Design the piston of a double-acting 80 mm air cylinder that raises a pallet stop. Datum is its lower face, z = 0.

The hollow rod's end face sits at z = 36, with an M38 x 1.5 thread 15 mm deep. Inside the rod an oil damper, 34 mm across, stands on the piston at z = 51 and presses with up to 5.1 kN. Its 9.8 mm hexagon reaches down to z = 43 and must not turn.

Fit a seal 80 x 66 x 4.5, a magnet ring 79 x 68 x 6 and a guide ring 80 x 77 x 8. The guide ring takes 10 kN sideways; the rod's other bearing is above. A urethane bumper, 70 outside and 58 inside with a 71.5 mm collar, snaps in from below, 4 mm deep.

At assembly a 27 mm hexagon key from below holds the piston against 200 N m. Air is 1 MPa on either side. Yearly need: 5,000.

Every main surface is round, so it is turned from 6061-T6 bar in two chuckings, and both hexagons are broached afterwards.

The guide ring sits lowest, 5 mm from the end, to stand as far as possible from the rod's upper bearing. Magnet and seal follow above it. The body is 79.5 mm, so only the rings touch the bore.

A threaded boss 15 mm high screws into the rod. From below, a 58 mm hollow, 22 deep, saves weight and leaves 5 mm of wall behind the magnet. The 27 mm socket opens from its floor, 9 deep, and the damper's 10 mm hexagon comes down from the boss, 8.5 deep. Each has a pilot bore with 2 mm of extra depth for the broach's chips. At least 5 mm of solid metal remains between them, so air cannot pass.

The skirt is 70 mm inside, with a 72 mm groove for the bumper's collar.

The model, in build123d:

```python
"""Piston."""

from collections import namedtuple
from math import radians, tan
from build123d import *

Thread = namedtuple("Thread", "d pitch drill")
Groove = namedtuple("Groove", "d z width")
M38_FINE = Thread(38, 1.5, 36.5)
DRILL_POINT = 140
BORE = 80
PISTON_D, PISTON_H, PISTON_BOSS_H, HOLLOW_D, HOLLOW_DEPTH = BORE - 0.5, 36, 15, 58, 22
PISTON_TOP = PISTON_H + PISTON_BOSS_H
SOCKET_AF, SOCKET_PILOT_D, SOCKET_DEPTH, CHIP_ROOM = 27.1, 27.5, 9, 2
SKIRT_D, SKIRT_DEPTH, COLLAR_GROOVE = 70, 4, Groove(72, 2, 2)
PISTON_OUTSIDE = [(PISTON_D, 0, 1), (PISTON_D, PISTON_H, 1), (M38_FINE.d, PISTON_H), (M38_FINE.d, PISTON_TOP, 1.2)]
PISTON_INSIDE = [(SKIRT_D, 0, 0.5), (SKIRT_D, SKIRT_DEPTH), (HOLLOW_D, SKIRT_DEPTH), (HOLLOW_D, HOLLOW_DEPTH),
                 (SOCKET_PILOT_D, HOLLOW_DEPTH), (SOCKET_PILOT_D, HOLLOW_DEPTH + SOCKET_DEPTH + CHIP_ROOM)]
WEAR_GROOVE, MAGNET_GROOVE, SEAL_GROOVE = Groove(77, 5, 8.2), Groove(68, 16.5, 6.2), Groove(66, 26.5, 5.5)
PISTON_RELIEF = Groove(35.8, PISTON_H, 3)
KEY_AF = 10
KEY_DEPTH = 8.5
KEY_PILOT_D = 10.2


def broken(contour, inside=False):
    """A turned contour as points (radius, z), with its chamfers cut."""
    corners = [Vector(d / 2, z) for d, z, *_ in contour]
    along_face = Vector(1 if inside else -1, 0)
    ring = [corners[0] + along_face, *corners, corners[-1] + along_face]
    points = []
    for before, corner, after, (_, _, *size) in zip(ring, ring[1:], ring[2:], contour):
        points += [corner + (other - corner).normalized() * size[0] for other in (before, after)] if size else [corner]
    return [(p.X, p.Y) for p in points]


def half_section(outside, inside=None):
    """The sketch that a turned piece is revolved from; a bore may be blind."""
    outer, inner = broken(outside), broken(inside, True) if inside else []
    low, high = outer[0][1], outer[-1][1]
    if not inner:
        inner = [(0, low), (0, high)]
    if inner[0][1] > low:
        inner = [(0, low), (0, inner[0][1]), *inner]
    if inner[-1][1] < high:
        inner = [*inner, (0, inner[-1][1]), (0, high)]
    with BuildSketch(Plane.XZ) as section:
        Polygon(*outer, *inner[::-1], align=None)
    return section.sketch


def groove_section(groove, from_d):
    """The sketch of a groove that is cut in from the diameter from_d."""
    with BuildSketch(Plane.XZ) as section:
        with Locations(((groove.d + from_d) / 4, middle(groove))):
            Rectangle(abs(from_d - groove.d) / 2, groove.width)
    return section.sketch


def middle(groove):
    return groove.z + groove.width / 2


def point_length(d):
    return d / 2 / tan(radians(DRILL_POINT / 2))


def drilling(d, depth):
    """A drilled hole with its point, from z = 0 down."""
    side = [(0, 0, 0), (d / 2, 0, 0), (d / 2, 0, -depth), (0, 0, -depth - point_length(d))]
    return Solid.revolve(Face(Wire.make_polygon(side)), 360, Axis.Z)


with BuildPart() as piston:
    revolve(half_section(PISTON_OUTSIDE, PISTON_INSIDE))
    for groove in (WEAR_GROOVE, MAGNET_GROOVE, SEAL_GROOVE, PISTON_RELIEF):
        revolve(groove_section(groove, BORE), mode=Mode.SUBTRACT)
    revolve(groove_section(COLLAR_GROOVE, HOLLOW_D), mode=Mode.SUBTRACT)
    with BuildSketch(Plane.XY.offset(HOLLOW_DEPTH)):  # for the 27 mm hexagon key that holds the piston against the tightening torque at assembly
        RegularPolygon(SOCKET_AF / 2, 6, major_radius=False)
    extrude(amount=SOCKET_DEPTH, mode=Mode.SUBTRACT)
    with Locations((0, 0, PISTON_TOP)):
        add(drilling(KEY_PILOT_D, KEY_DEPTH + CHIP_ROOM), mode=Mode.SUBTRACT)
    with BuildSketch(Plane.XY.offset(PISTON_TOP)):
        RegularPolygon(KEY_AF / 2, 6, major_radius=False)
    extrude(amount=-KEY_DEPTH, mode=Mode.SUBTRACT)

result = piston.part
```
